A swivelling wheel module sends its leads up through a steel ring that turns with it. The ring's mouth needs a rim that keeps the leads off its stepped edge and off the screw heads around it. Heights are from the ring's top face.

- Ring: 70 mm bore, opening at the top into a recess 76 H7, 3.5 mm deep.
- Six screws surround the mouth. Their counterbores begin 45 mm from the axis and must stay open to a key.
- Five leads, up to 12.5 mm thick, lean over the rim in any direction as the ring swings ±160°.
- The 70 mm way stays clear.
- Indoors, with dust and vibration; it must not work loose.
- 300 a year.

Between the 70 mm way and the 76 mm recess there is only 3 mm of wall, too little for screws. The guard therefore holds by a press fit: 76.08 js7 in 76 H7, which is 0.035 to 0.095 mm tight. Plastic would creep and lose that grip, so it is C45, turned from tube.

A collar 85 mm across sits on the ring's face and covers the step. It ends 42.5 mm from the axis, 2.5 mm short of the counterbores. It rises 4.5 mm, so that a lead bending outward passes above the screw heads. The outer top edge has a 2.5 mm radius. The inner one is the edge that the leads lean and rub on, and a radius of only 0.5 mm could cut into their jackets. It is therefore rounded to 4 mm, which still leaves 1 mm of flat on top of the 7.5 mm wide collar. Even so, the leads must not be pulled tight over it. The bore continues the ring's 70 mm without a step.

The part in CadQuery (millimetres):

```python
"""Bore guard."""

import cadquery as cq

LEAD_IN = 0.5
CABLE_BORE = 70
GUARD_D, GUARD_H, GUARD_R = 85, 4.5, 2.5
GUARD_MOUTH_R = 4  # the leads lean and rub on this edge
GUARD_SEAT_D, GUARD_SEAT, GUARD_TIGHT = 76, 3.5, 0.08

seat = GUARD_SEAT_D + GUARD_TIGHT
guard = (
    cq.Workplane("XZ")
    .polyline([
        (CABLE_BORE / 2, -GUARD_SEAT),
        (seat / 2, -GUARD_SEAT),
        (seat / 2, 0),
        (GUARD_D / 2, 0),
        (GUARD_D / 2, GUARD_H),
        (CABLE_BORE / 2, GUARD_H),
    ])
    .close()
    .revolve(360, (0, 0, 0), (0, 1, 0))
)
guard = guard.faces("<Z").edges(cq.selectors.RadiusNthSelector(-1)).chamfer(LEAD_IN)
guard = guard.faces(">Z").edges(cq.selectors.RadiusNthSelector(-1)).fillet(GUARD_R)
guard = guard.faces(">Z").edges(cq.selectors.RadiusNthSelector(0)).fillet(GUARD_MOUTH_R)

result = guard
```
